A 20-litre spray tank has a screwed-on filler collar and a hinged lid. One seal, used twice, should close both joints: neck to collar, and collar to lid. That makes 6,000 a year.

All outlines are rounded rectangles about one centre. The neck's edge is 105 x 199 mm outside (corner radius 30 mm) and 3 mm thick, and is trimmed after blowing, so it is not very flat. It sits inside a collar of 108 x 202 mm. On top, the collar has a lip of 95.8 x 189.8 mm, 2.5 mm high, which should keep the seal in place when the lid is open. The lid presses with a rib 2 mm wide along a line of 101 x 195 mm. Both joints close to a gap of 3.6 mm.

The lid is shut by hand with a quarter turn, so it must yield easily. It meets pesticides and fertiliser.

An uneven blown edge and a lid closed by hand both call for something very soft. Solid rubber would need far more force to follow the neck. I take closed-cell EPDM foam, 6 mm thick. In the 3.6 mm gap it is squeezed by 40 %, which leaves something in hand where the edge dips or the lid bends.

The ring is 107 x 201 mm outside and 6 mm wide. That fits inside the collar, covers the neck's 3 mm edge with room on both sides, and puts the lid's rib on the middle of the foam.

Inside it measures 95 x 189 mm, 0.8 mm less than the lip, so it is stretched over the lip and stays there without glue. A flat ring comes out of sheet in one stroke of a steel-rule die.

The model, in OpenSCAD:

```openscad
// Gasket. Soft closed-cell EPDM foam, ASTM D1056 2A1: one between neck and collar, one between collar and lid.

$fn = 96;

lid_size = [113, 207, 34];  // width, length, corner radius
gasket_in = 3;
gasket_t = 6;
gasket_w = 6;

eps = 0.01;

module oblong(length, width, radius) {
    hull()
        for (x = [-1, 1], y = [-1, 1])
            translate([x * (length / 2 - radius), y * (width / 2 - radius)])
                circle(radius);
}

module lid_outline(inset) {
    oblong(lid_size[0] - 2 * inset, lid_size[1] - 2 * inset, lid_size[2] - inset);
}

module gasket() {
    difference() {
        linear_extrude(gasket_t)
            lid_outline(gasket_in);
        translate([0, 0, -eps])
            linear_extrude(gasket_t + 2 * eps)
                lid_outline(gasket_in + gasket_w);
    }
}

gasket();
```
